Fingers out, air through, dust filter held: that is the job of this guard on the outside of a rover's electronics box.

The wall is flat, with a 114 mm opening. A 120 mm fan sits behind it, with M4 inserts on a 105 mm square centred on the opening. There is one on each side of the box: one blows in, the other out. The guard is fixed with M4 x 25 screws, which pass it and the 3 mm wall and need at least 10 mm in the fan. Nothing else holds the fan. The filter is a round foam mat, 118 mm across and 5 mm thick. It lies against the wall's outer face, and the guard must hold it there all round and across the middle. It is changed by taking the guard off.

Nothing limits the outside. The yard is dry and dusty, and the guard gets the odd knock. Four a year.

A grille, a filter seat and a screw frame in one piece, four times a year: that suits powder printing in PA12, which needs no tool and no supports under the rings.

The frame is 124 mm square and 8 mm thick. From the wall side a recess of 118 × 5 mm takes the mat. The air hole is 112 mm, so a 3 mm ledge holds the mat's rim. The grille fills the last 3 mm and backs the mat across the middle, but only where the fan blows out. Where it blows in, the wall carries just 2 mm of the mat's rim and no part of the guard can back it over the 114 mm opening, so the fan alone would pull it into the blades. The wall's designer is therefore asked for a 120 mm square of woven stainless mesh, 0.5 mm wire at 5 mm pitch, between each fan and the wall, to be in place before the guard is used. It stops the mat within the wall's 3 mm and leaves 81% of the opening free; it also covers the blades while the guard is off. The screws' 105 mm is 21 pitches, so all four pass through its 4.5 mm openings.

The grille has four rings, each 3 mm wide, on two crossed ribs of 4 mm. The gaps are 8 to 9 mm, too narrow for a finger, and about 70% of the hole stays open.

Four holes match the fan. Two of them, on one diagonal, are 4.5 mm and take the guard's own M4 x 25 screws. Each spends 12 mm in guard, wall and the 1 mm thick mesh and has 13 mm left for the insert.

With four such screws the guard couldn't come off alone: they would also hold the fan, which would drop inside the box at each change of mat. So the other two holes are 8 mm. They pass the 7 mm heads of two M4 x 16 screws, which stay in the wall and hold the fan with 12 mm in its inserts. The wall's designer is asked for these two screws along with the mesh. Their heads are 4 mm high and lie well inside the 8 mm frame.

CAD program (CadQuery, mm):

```python
"""Fan guard."""

import cadquery as cq

CLEAR = {2: 2.4, 3: 3.4, 4: 4.5, 5: 5.5, 6: 6.6, 8: 9}
FAN_SCREWS = [(x, y) for x in (-52.5, 52.5) for y in (-52.5, 52.5)]
GUARD_T = 8
FILTER_D = 118
FILTER_T = 5
FAN_HEAD_HOLE = 8  # passes the 7 mm head of an M4 screw

p = (
    cq.Workplane("XY")
    .rect(124, 124)
    .extrude(GUARD_T)
    .edges("|Z")
    .fillet(8)
    .faces(">Z")
    .workplane(origin=(0, 0, GUARD_T))
    .hole(112)
    .cut(cq.Workplane("XY").circle(FILTER_D / 2).extrude(FILTER_T))
)

grille = cq.Workplane("XY", origin=(0, 0, GUARD_T - 3))
for d in (28, 50, 72, 94):
    p = p.union(grille.circle(d / 2).circle(d / 2 - 3).extrude(3))
for a in (45, 135):
    p = p.union(grille.rect(116, 4).extrude(3).rotate((0, 0, 0), (0, 0, 1), a))

p = (
    p.faces(">Z")
    .workplane(origin=(0, 0, GUARD_T))
    .pushPoints(FAN_SCREWS)
    .hole(CLEAR[4])
    .faces(">Z")
    .workplane(origin=(0, 0, GUARD_T))
    .pushPoints(FAN_SCREWS[1:3])  # one diagonal: these screws stay in the wall and hold the fan
    .hole(FAN_HEAD_HOLE)
)

result = p
```
